Light for a wafer-edge reader has to travel along a flat deck and then turn upward. Please design the housing that holds the optics in line and keeps light in.

Datum: the point on the deck below the reader's middle; y runs along the beam, x across it, to the left of the beam as seen from above. The beam lies 6 mm above the deck.

- Mirror prism, 10 x 10 x 30, centred at y = 0; it sends a line of light 28 long in x upward.
- Lens, 30 wide, 10 high: flat face at y = -18.
- Lamp, 5 mm LED: tip at y = -120.4. Its board takes two M2.5 screws at x = ±13, at beam height.
- Light stop, a plate 25 wide and 1 thick: near face at y = -62.
- Deck threads, M3: (-13, -100), (13, -100), (-22.5, -25).

The wafer passes 20 mm above the deck. Cleanroom, no notable load, 60 a year.

The deck can serve as the floor, so the housing is a channel open below. The seats for mirror, lens and light stop are then milled from one side in one set-up, which keeps them in line. It is 6061, chromated, and painted black inside.

It is 36 mm wide, 135 mm long and 13.5 mm high, which leaves 6.5 mm under the wafer. At the optics the roof's inner face is 11 mm above the deck: the lens is bonded against it, the mirror with its back against the end wall, and both clear the deck by 1 mm. Small round reliefs in the corners let the mirror's square edges seat.

At the lens, these reliefs cut away the whole 1 mm shoulder on each side: with the roof at one height, its flat face would have no seat, and it could slip about 0.3 mm toward the lamp. So the light's way is 10 mm deep instead of 11 from the lamp to y = -18, and the 1 mm step in the roof seats the lens. The step stays 4 mm above the beam, clear of the light for the 5 mm slot. The cross groove is 11 mm deep.

The light's way widens from 8 mm at the lamp to about 28 mm at the lens. A 30 x 5 mm slot in the roof lets the light out. A 5 mm wide cross groove takes the light stop.

Two screws sit beside the narrow end. At the optics only 2.8 mm of wall is left, so the third goes through an outside ear 4 mm thick.

CAD program (OpenSCAD, mm):

```openscad
// Lamp tunnel. A channel that the deck closes: LED at one end, lens and mirror at the other.
// z points down, toward the deck; the datum on the deck is at (100, 0, -68.5).

$fn = 96;

eps = 0.01;
M3_CLEAR = 3.4;
M3_COUNTERBORE = 6;
M2_5_PITCH = 0.45;
DECK_TOP = -68.5;
WAFER_R = 100;
TUNNEL_HALF = 18;
TUNNEL_FROM = -126;
TUNNEL_TO = 9;
TUNNEL_TOP = -82;
TUNNEL_ROOF = -79.5;
BEAM_Z = -74.5;
OPTIC_LONG = 30;
OPTIC_HIGH = 10;
LENS_Y = -18;
TUNNEL_SCREWS = [[87, -100], [113, -100], [77.5, -25]];
TUNNEL_SCREW_SEAT = -72.5;
TUNNEL_NEAR = WAFER_R - TUNNEL_HALF;
TUNNEL_FAR = WAFER_R + TUNNEL_HALF;
EAR_TIP = 73;
EAR_Y = -25;
EAR_WIDE = 10;
EAR_TIP_R = 2;
EAR_ROOT_R = 3.2;
OPTIC_ROOM = [WAFER_R - OPTIC_LONG / 2 - 0.2, WAFER_R + OPTIC_LONG / 2 + 0.2, LENS_Y, OPTIC_HIGH / 2];
OPTIC_RELIEF_D = 3;
BEAM_WAY = [[WAFER_R - 4, TUNNEL_FROM + 6], [WAFER_R + 4, TUNNEL_FROM + 6], [WAFER_R + 14.8, LENS_Y + 6], [WAFER_R - 14.8, LENS_Y + 6]];
BEAM_WAY_R = 3.2;
BEAM_WAY_ROOF = TUNNEL_ROOF + 1;  // the step at its end seats the lens
SLIT_WIDE = 5;
LIGHT_STOP_Y = -62;
LIGHT_STOP_WIDE = 25;
STOP_GROOVE_WIDE = 5;
LED_HOLE = 5.2;
LAMP_THREAD = 7;
LAMP_SCREWS = [-13, 13];

module rectangle(u0, u1, v0, v1) {
    translate([u0, v0]) square([u1 - u0, v1 - v0]);
}

// Rounds the outer corners.
module rounded(r) {
    offset(r = r) offset(delta = -r) children();
}

// Extrudes an outline from one height to another.
module prism(start, end) {
    translate([0, 0, start]) linear_extrude(end - start) children();
}

module slot(at, long, wide) {
    translate(at) hull()
        for (x = [-1, 1] * (long - wide) / 2)
            translate([x, 0]) circle(d = wide);
}

// A hole along +y.
module bore(at, d, depth) {
    translate(at) rotate([-90, 0, 0])
        translate([0, 0, -eps]) cylinder(d = d, h = depth + eps);
}

// A hole along +y with a conical end.
module drill(at, d, depth) {
    translate(at) rotate([-90, 0, 0]) rotate_extrude()
        polygon([[0, -eps], [d / 2, -eps], [d / 2, depth], [0, depth + 0.3 * d]]);
}

// A blind thread, with the tap drill's hole three pitches deeper.
module tap(at, d, pitch, depth) {
    drill(at, d - pitch, depth + 3 * pitch);
    bore(at, d, depth);
}

module ear() {
    rounded(EAR_TIP_R)
        rectangle(EAR_TIP, TUNNEL_NEAR + 2.5, EAR_Y - EAR_WIDE / 2, EAR_Y + EAR_WIDE / 2);
    // fillets at the root
    translate([TUNNEL_NEAR, EAR_Y])
        for (side = [0, 1]) mirror([0, side])
            difference() {
                rectangle(-EAR_ROOT_R, 1, EAR_WIDE / 2 - 1, EAR_WIDE / 2 + EAR_ROOT_R);
                translate([-EAR_ROOT_R, EAR_WIDE / 2 + EAR_ROOT_R]) circle(r = EAR_ROOT_R);
            }
}

// Room for lens and mirror, and the light stop's groove.
module seats() {
    rectangle(OPTIC_ROOM[0], OPTIC_ROOM[1], OPTIC_ROOM[2], OPTIC_ROOM[3]);
    for (x = [OPTIC_ROOM[0] + 1, OPTIC_ROOM[1] - 1], y = [OPTIC_ROOM[2] + 1, OPTIC_ROOM[3] - 1])
        translate([x, y]) circle(d = OPTIC_RELIEF_D);
    slot([WAFER_R, LIGHT_STOP_Y + STOP_GROOVE_WIDE / 2], LIGHT_STOP_WIDE + 0.4 + STOP_GROOVE_WIDE, STOP_GROOVE_WIDE);
}

difference() {
    union() {
        prism(TUNNEL_TOP, DECK_TOP)
            rounded(1) rectangle(TUNNEL_NEAR, TUNNEL_FAR, TUNNEL_FROM, TUNNEL_TO);
        prism(TUNNEL_SCREW_SEAT, DECK_TOP) ear();
    }
    prism(TUNNEL_ROOF, DECK_TOP + eps) seats();
    prism(BEAM_WAY_ROOF, DECK_TOP + eps) rounded(BEAM_WAY_R) polygon(BEAM_WAY);
    prism(TUNNEL_TOP - eps, TUNNEL_ROOF + eps) slot([WAFER_R, 0], OPTIC_LONG, SLIT_WIDE);
    bore([WAFER_R, TUNNEL_FROM, BEAM_Z], LED_HOLE, 9);
    for (p = TUNNEL_SCREWS) {
        translate([p[0], p[1], TUNNEL_TOP - eps])
            cylinder(d = M3_CLEAR, h = DECK_TOP - TUNNEL_TOP + 2 * eps);
        translate([p[0], p[1], TUNNEL_SCREW_SEAT]) mirror([0, 0, 1])
            cylinder(d = M3_COUNTERBORE, h = TUNNEL_SCREW_SEAT - TUNNEL_TOP + eps);
    }
    for (x = LAMP_SCREWS)
        tap([WAFER_R + x, TUNNEL_FROM, BEAM_Z], 2.5, M2_5_PITCH, LAMP_THREAD);
}
```
